- Closes the underside of a mobile robot's equipment cabinet and ties its frame and skins together. 200 a year.
- Datum: centre of the cabinet, x along it.
- Skins: steel, 1.5 mm thick, welded round the edge. Their outside is 1000 × 700 mm, with straight sides, ends bowed to R600 and corners of R40.
- Frame: two 40 mm square tubes along x at y = ±160, and corner posts at (±346, ±328.5), all welded on top. So are two 12 mm posts that hold the doors open, at (172, −319) and (−172, 319).
- Support: four 30 mm posts below, at (±274, ±160). An M10 screw at each clamps the frame down through the floor.
- Cables: one bundle rises at (245, 0), through a rubber grommet made for a 60 mm hole.
- The equipment hangs on the tubes, not on the floor. Dust should stay out.

The tubes carry the equipment and stand over the supporting posts, so the floor is a closing and bracing sheet. I make it one flat piece of 3 mm S235, laser-cut, which takes fillet welds to tubes and skins.

Its outline is the cabinet's plan drawn in by 1.5 mm, so the skins wrap round its edge and it serves as their template while they are welded: 997 × 697 mm, with bows and corners to match.

Four 11 mm holes let the M10 screws through; around them the sheet is clamped between frame and post, and bends little. The 60 mm cable hole is the only other opening, and the grommet covers its edge. Fewer holes mean less dust from the floor. The cables fill only about a tenth of the grommet's 55 mm bore, and the rest would let dust in. So I have it packed with soft closed-cell EPDM foam, 30 mm deep, pressed in round and between the cables once they are through. It comes out by hand when a cable is changed.

The model, in OpenSCAD:

```openscad
// Cabinet floor.

$fn = 96;
eps = 0.01;

CLEAR_10 = 11;  // ISO 273 medium
LENGTH = 1000;
WIDTH = 700;
END_R = 600;
CORNER_R = 40;
ROLL_FLAT = 4;  // between two rolled bends
RISER_X = 292;
RISER_WALL = 3;
RISER_POST_D = 30;
SKIN_T = 1.5;
CABLE_WAY_X = 245;  // takes a grommet, packed with foam round the cables
CABLE_WAY_D = 60;
CABINET_FLOOR_T = 3;
SILL_Y = 160;
RISER_POST_AT = [RISER_X - RISER_WALL - RISER_POST_D / 2, SILL_Y];  // the supporting posts: against the end walls of the riser, the box under the cabinet, and below the frame's two tubes along x

END_TURN = asin((WIDTH / 2 - CORNER_R) / norm([END_R - CORNER_R, ROLL_FLAT])) - atan2(ROLL_FLAT, END_R - CORNER_R);  // half of an end's arc
CORNER_X = LENGTH / 2 - END_R + (END_R - CORNER_R) * cos(END_TURN) - ROLL_FLAT * sin(END_TURN);

function arc(centre, r, from, to, steps) =
    [for (i = [0 : steps])
        let (a = from + (to - from) * i / steps)
        centre + r * [cos(a), sin(a)]];

// Flat sides, round corners and bowed ends.
module plan(inset = 0) {
    corner_y = WIDTH / 2 - CORNER_R;
    end = concat(
        arc([CORNER_X, -corner_y], CORNER_R - inset, -90, -END_TURN, 32),
        arc([LENGTH / 2 - END_R, 0], END_R - inset, -END_TURN, END_TURN, 128),
        arc([CORNER_X, corner_y], CORNER_R - inset, END_TURN, 90, 32)
    );
    polygon(concat(end, [for (p = end) -p]));
}

module hole(d) {
    translate([0, 0, -eps])
        cylinder(d = d, h = CABINET_FLOOR_T + 2 * eps);
}

difference() {
    linear_extrude(CABINET_FLOOR_T)
        plan(SKIN_T);

    for (x = [-1, 1], y = [-1, 1])
        translate([x * RISER_POST_AT[0], y * RISER_POST_AT[1], 0])
            hole(CLEAR_10);

    translate([CABLE_WAY_X, 0, 0])
        hole(CABLE_WAY_D);
}
```
